The front of a lathe's driven tool holder needs closing round its spindle, against coolant and chips. Measure heights from the joint with the housing, angles from the 70 mm bolt direction.
- A 68 mm bearing cup stands 3 mm proud of the joint and is there to centre on; a 69 x 1.5 O-ring goes round it.
- The spindle is 60 mm across from 11.5 to 20.5 and takes a 60 x 72 x 8 lip seal there.
- Four M12 cap screws at 70 x 73 pass through to the turret, at 110 Nm, heads sunk. Four M6 screws on an 86 circle, first at 63.5°, hold the cover to the housing.
- Coolant at 20 bar arrives in 8.5 mm wells on the 86 circle at 112° and 292°, each with a 9.5 x 1.5 O-ring round it, sunk in the housing's face. Each feeds an M8 x 1 port for a nozzle, or for a plug whose O-ring seals in a 6 mm bore.
- Everything stays within 100 mm square.
- Yearly need: 1,000.

An M12 screw at 110 Nm pulls about 46 kN, and its head presses on 122 mm², or 375 MPa. That rules out common aluminium, so I use 42CrMo4, milled from plate, with the joint face ground.

The cover is 94 mm square and 20 mm thick, which puts the seal on its track. The M12 pockets are 13 mm deep and leave 7 mm under the heads. They also leave only 1 mm of wall at the nearest edges, thinned to nothing by the front chamfer, which I accept to keep the outside small.

The 68 mm bore fits over the cup and centres the cover; the 72 mm seal seat is bored true to it. A recess 1.2 mm deep round the cup squeezes the 1.5 mm O-ring by 20%.

Each port is tapped 12.5 mm deep and narrows to 6 mm, with a conical lead-in so that the plug's O-ring isn't cut.

CAD program (CadQuery, mm):

```python
"""Cover."""

from math import cos, radians, sin, tan
import cadquery as cq

FLANGE, CORNER, BODY_Z, SEAM_Z, EDGE, BREAK = 94, 4, 41.5, 21.5, 1, 0.3
BOLT_X, BOLT_Y, BOLT_HOLE, BOLT_POCKET, BOLT_POCKET_DEPTH = 70, 73, 13, 19, 13  # for ISO 4762 M12
FRONT_OD = 68  # ISO 355 32008 X
SEAL_OD, SEAL_W = 72, 8
SEAL_Z = BODY_Z - EDGE - SEAL_W
COVER_T = BODY_Z - SEAM_Z
SEAL_DEPTH = BODY_Z - SEAL_Z
JOINT_RING_D = 72
SCREW_CIRCLE, SCREW_ANGLE, SCREW_HOLE, SCREW_POCKET, SCREW_POCKET_DEPTH = 86, 63.5, 6.6, 11, 6.4
OUTLET_ANGLE, PLUG_ANGLE, PORT_THREAD, PORT_MOUTH = 114, -70, 8, 10  # two coolant ports M8x1
PORT_TAP, PORT_DRILL, PORT_BORE = 12.5, 14, 6
RECESS_DEPTH = 1.2
LEAD_IN_D = 6.9


def polar(d, angle):
    return d / 2 * cos(radians(angle)), d / 2 * sin(radians(angle))


def drill_point(d):
    """Height of a 140 degree drill point."""
    return d / 2 * tan(radians(20))


QUARTERS = (0, 90, 180, 270)
BOLTS = [(x * BOLT_X / 2, y * BOLT_Y / 2) for x, y in ((1, 1), (-1, 1), (-1, -1), (1, -1))]
SCREWS = [polar(SCREW_CIRCLE, SCREW_ANGLE + a) for a in QUARTERS]
PORTS = [polar(SCREW_CIRCLE, a) for a in (OUTLET_ANGLE, PLUG_ANGLE)]


def turned(section):
    """Revolves a section of (diameter, z) corners."""
    points = [(d / 2, z) for d, z in section]
    return cq.Workplane("XZ").polyline(points).close().revolve(360, (0, 0), (0, 1))


def tapped(size, drill, thread_depth, drill_depth, mouth):
    """The room of a countersunk blind thread, from z = 0 down."""
    return turned([(0, 0), (mouth, 0), (size, (size - mouth) / 2), (size, -thread_depth), (drill, -thread_depth),
                   (drill, -drill_depth), (0, -drill_depth - drill_point(drill))])


floor = COVER_T - SEAL_DEPTH
cover = (
    cq.Workplane("XY")
    .rect(FLANGE, FLANGE)
    .extrude(COVER_T)
    .edges("|Z").chamfer(CORNER)
    .faces(">Z").edges().chamfer(EDGE)
    .faces("<Z").edges().chamfer(BREAK)
)

# seal seat; behind it the bore that fits over the cup, and the O-ring's recess
cover = cover.cut(turned([
    (0, COVER_T), (SEAL_OD + 2 * EDGE, COVER_T), (SEAL_OD, COVER_T - EDGE), (SEAL_OD, floor), (FRONT_OD, floor),
    (FRONT_OD, RECESS_DEPTH), (JOINT_RING_D, RECESS_DEPTH), (JOINT_RING_D, 0), (0, 0)]))

cover = (
    cover.copyWorkplane(cq.Workplane("XY", origin=(0, 0, COVER_T)))
    .pushPoints(BOLTS).cboreHole(BOLT_HOLE, BOLT_POCKET, BOLT_POCKET_DEPTH)
    .pushPoints(BOLTS).cskHole(BOLT_POCKET, BOLT_POCKET + 2 * BREAK, 90, EDGE)
    .pushPoints(SCREWS).cboreHole(SCREW_HOLE, SCREW_POCKET, SCREW_POCKET_DEPTH)
    .pushPoints(SCREWS).cskHole(SCREW_POCKET, SCREW_POCKET + 2 * BREAK, 90, EDGE)
)

port = tapped(PORT_THREAD, PORT_THREAD - 1, PORT_TAP, PORT_DRILL, PORT_MOUTH)
for x, y in PORTS:
    cover = cover.cut(port.translate((x, y, COVER_T)))
cover = (
    cover.copyWorkplane(cq.Workplane("XY", origin=(0, 0, COVER_T - PORT_DRILL)))
    .pushPoints(PORTS).cskHole(PORT_BORE, LEAD_IN_D, 60)
)

result = cover
```
